This flange ties three things together at the back of a glass lifter's hub. Datum is the hub's axis; x points toward the glass, z up.

- The hub is a steel tube 70 mm outside, whose rear end is at x = −112.
- A 20 mm thick upright fin, in the middle plane, meets your rear face at x = −112 from z = −26 to −120. It carries everything.
- A ring that turns with the pane has a 76 mm bore round the hub, its rear face at x = −88 and four 10.3 mm latch holes on a 72 mm radius, one of them level with the axis at the side. A bought plunger locks it: M16×1.5 thread 12 mm long, 22 mm collar, seating at x = −104.

It also needs a ball handle with an M8 stud, 11 mm long, pointing up and outward on the plunger's side. The pane, 300 kg, hangs 176 mm ahead of your rear face. Outdoors, 60 a year.

Everything meets in one plane, so a thick plate does it: 20 mm S355, laser-cut, then counterbored and tapped. It lies from x = −112 to −92, 4 mm clear of the turning ring.

A 70.3 mm hole takes the hub for welding. Below it a tail, 44 mm wide at the end, reaches to z = −128, so the fin's whole height has plate or hub behind it. The pane's moment is 2.94 kN × 176 mm = 518 N·m. Just under the hub the plate is about 100 mm wide, so even without the fin's stiffness it sees 78 MPa.

The hub ends flush with the rear face, so its fillet runs all round at the front, where the turning ring leaves 3 mm beside the hub and 4 mm ahead of the plate. A 7 mm leg would touch the ring; keep it to 5 mm, which clears by 1.4 mm. Its 3.5 mm throat on the 70 mm hub has a section modulus of π × 35² × 3.5 = 13,500 mm³, and takes the 518 N·m at 38 MPa.

A lobe to the side carries the latch. The plunger's thread needs only 12 mm, so a 24 mm counterbore, 8 mm deep from the rear, sinks its collar and seats it at x = −104.

The lobe's upper edge is cut square to the handle, 58° above level, and tapped M8, 14 mm deep.

The part in FreeCAD (millimetres):

```python
"""Hub flange. Its tail carries the fin, and its lobe the plunger and the handle."""

import math
import FreeCAD as App
import Part
from FreeCAD import Vector

AHEAD = Vector(1, 0, 0)
PITCH = {3: 0.5, 4: 0.7, 5: 0.8, 6: 1, 8: 1.25, 10: 1.5, 12: 1.75, 16: 2, 20: 2.5}  # ISO 261 coarse
PLUNGER_D = 16
HUB_X = (-112, -10)
HUB_OD = 70
FLANGE_T = 20
INDEX_R = 72
PLUNGER_L = 12
HANDLE_AT = (-105, 66, 34)
HANDLE_ANGLE = 58


def polar(r, angle, at=(0, 0)):
    return at[0] + r * math.cos(math.radians(angle)), at[1] + r * math.sin(math.radians(angle))


def corner(before, at, after, r):
    """Where an arc of radius r leaves, halves and rejoins the corner at."""
    a, b = (before - at).normalize(), (after - at).normalize()
    half = a.getAngle(b) / 2
    inward = (a + b).normalize()
    centre = at + inward * (r / math.sin(half))
    return at + a * (r / math.tan(half)), centre - inward * r, at + b * (r / math.tan(half))


def outline(x, points):
    """A face square to the x axis through (y, z) corners; a third number rounds that corner."""
    spots = [Vector(x, p[0], p[1]) for p in points]
    runs = [corner(spots[k - 1], spots[k], spots[(k + 1) % len(spots)], p[2]) if p[2:] else (spots[k],) for k, p in enumerate(points)]
    edges = []
    for run, following in zip(runs, runs[1:] + runs[:1]):
        if len(run) == 3:
            edges.append(Part.Arc(*run).toShape())
        if (following[0] - run[-1]).Length > 1e-6:
            edges.append(Part.LineSegment(run[-1], following[0]).toShape())
    return Part.Face(Part.Wire(edges))


def drill(shape, d, at, way, depth):
    return shape.cut(Part.makeCylinder(d / 2, depth, at, way))


handle = HANDLE_AT[1:]
part = outline(HUB_X[0], [(-50, 50, 49), (-50, -60, 60), (-22, -128, 12), (22, -128, 12), (50, -38, 30), (INDEX_R + 20, -20, 14), (*polar(31, HANDLE_ANGLE - 90, handle), 14), (*polar(30, HANDLE_ANGLE + 90, handle), 40)]).extrude(AHEAD * FLANGE_T)
part = drill(part, HUB_OD + 0.3, Vector(HUB_X[0], 0, 0), AHEAD, FLANGE_T)
part = drill(part, PLUNGER_D, Vector(HUB_X[0], INDEX_R, 0), AHEAD, FLANGE_T)
part = drill(part, 24, Vector(HUB_X[0], INDEX_R, 0), AHEAD, FLANGE_T - PLUNGER_L)
inward = Vector(0, *polar(1, HANDLE_ANGLE + 180))
for d, depth in ((8, 14), (8 - PITCH[8], 18)):
    part = drill(part, d, Vector(*HANDLE_AT), inward, depth)

result = part
Part.show(result)
```
